Design an air gripper's housing, 6,000 a year. Distances: from the rear face, along the axis.

- End cover: 4 to 9 mm, held by a DIN 472 21 x 1 ring. The host locates in a 21 H9 recess, 3 deep, and by a 4 mm pin: 16.8 off axis, away from the air ports, and 7.5 across, on the side of the port at 23.
- Piston: seal for a 20 mm bore, front stop at 28.9. An 11.93 mm rod and a 12 x 16 x 2.8 lip seal follow.
- Two levers, 7.4 thick, entering sideways: 4 mm pins at 46.3, 13 off axis.
- Finger guide, 50 x 27.6, at 52.8: four M2.5 screws on 36.4 x 20.4, two 3 mm pins 20.4 apart.
- M5 air ports: one narrow face, at 10 and 23, 15 apart across.
- M5 mounts: wide faces at 29, 30 apart; other narrow face at 35, 18.6 apart; rear diagonal, 32 x 18.
- Magnetic switches alongside: round 4 mm, and flat for 5.4/6.4 mm slots.

Air: 0.7 MPa, 0 to 60 °C.

The switches need undercut grooves along the housing. I put all six in an extruded 6063-T6 section, 42 x 27.6 mm, so that no cutter has to make them. The round grooves lie 13.5 mm from the axis, leaving 13.5 − 2.05 − 10 = 1.5 mm to the bore.

Bore and rod hole are cut from the rear in one setting, which keeps them in line. They are then honed and hard anodised, since piston and rod slide on them. A 20° cone joins the 21 mm recess to the bore and leads the seals in. A 2 mm floor stops the piston at 28.9 and closes the rod seal's groove behind it.

The lever slot is 10.5 mm wide, 1.55 mm clear of each side of a lever, and open at both narrow faces so that the levers slide in. The M5 mounts beside the bore leave 15 − 2.5 − 10 = 2.5 mm of wall.

CAD program (build123d, mm):

```python
"""Body."""

from math import radians, sqrt, tan
from build123d import *

PITCH = {2: 0.4, 2.5: 0.45, 3: 0.5, 4: 0.7, 5: 0.8}  # ISO metric coarse
TAP_RUN = 3  # pitches drilled past a blind thread
DRILL_POINT = 118
REAM_STOCK, REAM_RUN = 0.2, 0.5  # the drill is so much smaller than the reamer, and goes so much deeper
MOUTH, EDGE = 0.2, 0.3  # chamfers at tapped holes; at fits and broken edges
BODY_L, BODY_W, BODY_T = 52.8, 42, 27.6
BODY_CHAMFER, PROFILE_R = 1, 0.4
SWITCH_Y, SWITCH_Z, SWITCH_D, SWITCH_MOUTH = 6.8, 11.7, 4.1, 3  # for round 4 mm magnetic switches
SIDE_MOUTH, SIDE_W, SIDE_STEP_Y, SIDE_FLOOR_Y = 5.4, 6.4, 16.5, 12  # for flat magnetic switches
SLOT_W, SLOT_X = 10.5, 38.5
BORE_D, FLOOR_T = 20, 2  # the floor is the front stop, and keeps the rod seal in
RECESS_D, RECESS_DEPTH = 21, 3  # 21 H9 locating recess
RING_GROOVE_D, RING_GROOVE_W = 22, 1.1  # DIN 472 21 x 1
ROD_HOLE_D, ROD_CLEAR_D = 12, 13.5
SEAL_GROOVE_D, SEAL_GROOVE_W = 16, 3.15
LEAD_ANGLE = 30
CONE_ANGLE = 20  # from the recess down to the bore: wider than both fitted seals, it leads them in and stops the cover
PORT_M, PORT_OPEN, PORT_SHUT = 5, (10, -7.5), (23, 7.5)  # M5 x 0.8 air ports, at x and z
PORT_DEPTH, AIR_D = 5.5, 1.5
MOUNT_M, MOUNT_X, MOUNT_Y = 5, 29, 15  # M5 x 0.8 mounting threads
FLANK_X, FLANK_Z, FLANK_DEPTH = 35, 9.3, 8  # mounting threads in the far narrow face
REAR_Y, REAR_Z, REAR_DEPTH = 16, 9, 10  # diagonal mounting threads in the rear face
CLOCK_D, CLOCK_DEPTH, CLOCK_AT = 4, 4, (16.8, 7.5)  # 4 H9 hole for the host's pin
PIVOT_X, PIVOT_Y, PIVOT_D = 46.3, 13, 4
LOCK_M = 3
LOCK_Z = 9.5
DOWEL_D = 3
DOWEL_IN_BODY = 3.5
PRESS = 0.03
COVER_FLANGE = 0.6
COVER_L = 5
RING_T = 1
PISTON_L = 12.5
CAP_T = 2
STROKE = 5.4  # a little more than the rated gaps need, for the linkage's play
SCREW_M = 2.5
SCREW_Y = 18.2
SCREW_Z = 10.2
SCREW_DEPTH = 6.5
COVER_X = RECESS_DEPTH + RING_T  # air and piston keep the cover back on its ring
RING_GROOVE_END = RECESS_DEPTH + RING_GROOVE_W
CONE_X = COVER_X + COVER_FLANGE
CONE_L = (RECESS_D - BORE_D) / 2 / tan(radians(CONE_ANGLE))
PISTON_X = COVER_X + COVER_L  # the piston's rear face with the fingers shut
SHOULDER_X = PISTON_X + PISTON_L + CAP_T
BORE_END = SHOULDER_X + STROKE
SEAL_X = BORE_END + FLOOR_T
SCREWS = [(y * SCREW_Y, z * SCREW_Z) for y in (-1, 1) for z in (-1, 1)]
DOWELS = [(0, z * SCREW_Z) for z in (1, -1)]
LOCKS = [(s * PIVOT_Y, s * LOCK_Z) for s in (1, -1)]
REARS = [(s * REAR_Y, -s * REAR_Z) for s in (1, -1)]
BASE = (Align.CENTER, Align.CENTER, Align.MIN)


def tap_drill(m):
    return round(m - PITCH[m], 2)


def drilled_depth(m, depth):
    return depth + TAP_RUN * PITCH[m]


def point_length(d):
    return d / 2 / tan(radians(DRILL_POINT / 2))


def facing(at, way):
    """A plane at a hole's mouth, with its normal into the work."""
    return Plane(origin=at, z_dir=way)


def hole_shape(d, depth, mouth_d=None, core_d=None, core_depth=None):
    """What a drill leaves, along z: a chamfered mouth, the hole, a narrower core past a thread, and the drill's point."""
    r, mouth_r = d / 2, (mouth_d or d + 2 * MOUTH) / 2
    core = [(core_d / 2, depth), (core_d / 2, core_depth)] if core_d else []
    tip = (core_depth or depth) + point_length(core_d or d)
    with BuildPart(mode=Mode.PRIVATE) as hole:
        with BuildSketch(Plane.XZ):
            Polygon((0, 0), (mouth_r, 0), (r, mouth_r - r), (r, depth), *core, (0, tip), align=None)
        revolve(axis=Axis.Z)
    return hole.part


def thread_shape(m, depth):
    return hole_shape(m, depth, core_d=tap_drill(m), core_depth=drilled_depth(m, depth))


def reamed_shape(d, depth):
    """A blind hole that is reamed or ground to size."""
    return hole_shape(d, depth, d + 2 * EDGE, round(d - REAM_STOCK, 1), depth + REAM_RUN)


def body_profile():
    """The extruded section, with its six switch grooves."""
    with BuildSketch(mode=Mode.PRIVATE) as profile:
        Rectangle(BODY_W, BODY_T)
        chamfer(profile.vertices(), BODY_CHAMFER)
        with GridLocations(BODY_W, 0, 2, 1):
            Rectangle(BODY_W - 2 * SIDE_STEP_Y, SIDE_MOUTH, mode=Mode.SUBTRACT)
        with GridLocations(SIDE_STEP_Y + SIDE_FLOOR_Y, 0, 2, 1):
            Rectangle(SIDE_STEP_Y - SIDE_FLOOR_Y, SIDE_W, mode=Mode.SUBTRACT)
        with GridLocations(2 * SWITCH_Y, 2 * SWITCH_Z, 2, 2):
            Circle(SWITCH_D / 2, mode=Mode.SUBTRACT)
        with GridLocations(2 * SWITCH_Y, BODY_T, 2, 2):
            Rectangle(SWITCH_MOUTH, BODY_T - 2 * SWITCH_Z, mode=Mode.SUBTRACT)
        lips = [v for v in profile.vertices() if abs(v.Y) > BODY_T / 2 - 0.01 or abs(v.X) > BODY_W / 2 - 0.01]
        floors = [v for v in profile.vertices() if abs(abs(v.X) - SIDE_FLOOR_Y) < 0.01]
        fillet(lips + floors, PROFILE_R)
    return profile.sketch


def bore_outline():
    """The cylinder from the rear face to the lever slot, as (x, radius)."""
    recess, bore, rod, clear = RECESS_D / 2, BORE_D / 2, ROD_HOLE_D / 2, ROD_CLEAR_D / 2
    return [(0, recess + EDGE), (EDGE, recess), (RECESS_DEPTH, recess), (RECESS_DEPTH, RING_GROOVE_D / 2),
            (RING_GROOVE_END, RING_GROOVE_D / 2), (RING_GROOVE_END, recess), (CONE_X, recess), (CONE_X + CONE_L, bore), (BORE_END, bore),
            (BORE_END, clear + EDGE), (BORE_END + EDGE / tan(radians(LEAD_ANGLE)), clear), (SEAL_X, clear), (SEAL_X, SEAL_GROOVE_D / 2),
            (SEAL_X + SEAL_GROOVE_W, SEAL_GROOVE_D / 2), (SEAL_X + SEAL_GROOVE_W, rod), (SLOT_X, rod)]


def air_depth(z):
    """From the port face until the drilling lies wholly in the bore."""
    return BODY_W / 2 - sqrt((BORE_D / 2) ** 2 - (abs(z) + AIR_D / 2) ** 2) + EDGE


with BuildPart() as body:
    with BuildSketch(Plane.YZ):
        add(body_profile())
    extrude(amount=BODY_L)
    # Cylinder, and the rod's room in the lever slot
    with BuildSketch():
        Polygon((0, 0), *bore_outline(), (SLOT_X, ROD_CLEAR_D / 2), (BODY_L, ROD_CLEAR_D / 2), (BODY_L, 0), align=None)
    revolve(axis=Axis.X, mode=Mode.SUBTRACT)
    with BuildSketch(Plane.YZ.offset(SLOT_X)):
        Rectangle(BODY_W, SLOT_W)
    extrude(amount=BODY_L - SLOT_X, mode=Mode.SUBTRACT)
    # Air ports and their drillings
    for x, z in (PORT_OPEN, PORT_SHUT):
        with Locations(facing((x, -BODY_W / 2, z), (0, 1, 0))):
            add(thread_shape(PORT_M, PORT_DEPTH), mode=Mode.SUBTRACT)
            Cylinder(AIR_D / 2, air_depth(z), align=BASE, mode=Mode.SUBTRACT)
    # Wide faces: mounting threads and lever pin holes
    for side in (1, -1):
        with Locations(*[facing((MOUNT_X, y, side * BODY_T / 2), (0, 0, -side)) for y in (MOUNT_Y, -MOUNT_Y)]):
            add(hole_shape(MOUNT_M, (BODY_T - SIDE_MOUTH) / 2 + EDGE), mode=Mode.SUBTRACT)
        with Locations(*[facing((PIVOT_X, y, side * BODY_T / 2), (0, 0, -side)) for y in (PIVOT_Y, -PIVOT_Y)]):
            add(hole_shape(PIVOT_D, (BODY_T - SIDE_MOUTH) / 2), mode=Mode.SUBTRACT)
    # Far narrow face and rear face: mounting threads and pin hole
    with Locations(*[facing((FLANK_X, BODY_W / 2, z), (0, -1, 0)) for z in (FLANK_Z, -FLANK_Z)]):
        add(thread_shape(MOUNT_M, FLANK_DEPTH), mode=Mode.SUBTRACT)
    with Locations(*[facing((0, *at), (1, 0, 0)) for at in REARS]):
        add(thread_shape(MOUNT_M, REAR_DEPTH), mode=Mode.SUBTRACT)
    with Locations(facing((0, *CLOCK_AT), (1, 0, 0))):
        add(reamed_shape(CLOCK_D, CLOCK_DEPTH), mode=Mode.SUBTRACT)
    # Front face: guide screws, locating pins and set screws
    with Locations(*[facing((BODY_L, *at), (-1, 0, 0)) for at in SCREWS]):
        add(thread_shape(SCREW_M, SCREW_DEPTH), mode=Mode.SUBTRACT)
    with Locations(*[facing((BODY_L, *at), (-1, 0, 0)) for at in DOWELS]):
        add(reamed_shape(DOWEL_D - PRESS, DOWEL_IN_BODY), mode=Mode.SUBTRACT)
    with Locations(*[facing((BODY_L, *at), (-1, 0, 0)) for at in LOCKS]):
        add(hole_shape(LOCK_M, BODY_L - PIVOT_X), mode=Mode.SUBTRACT)

result = body.part
```
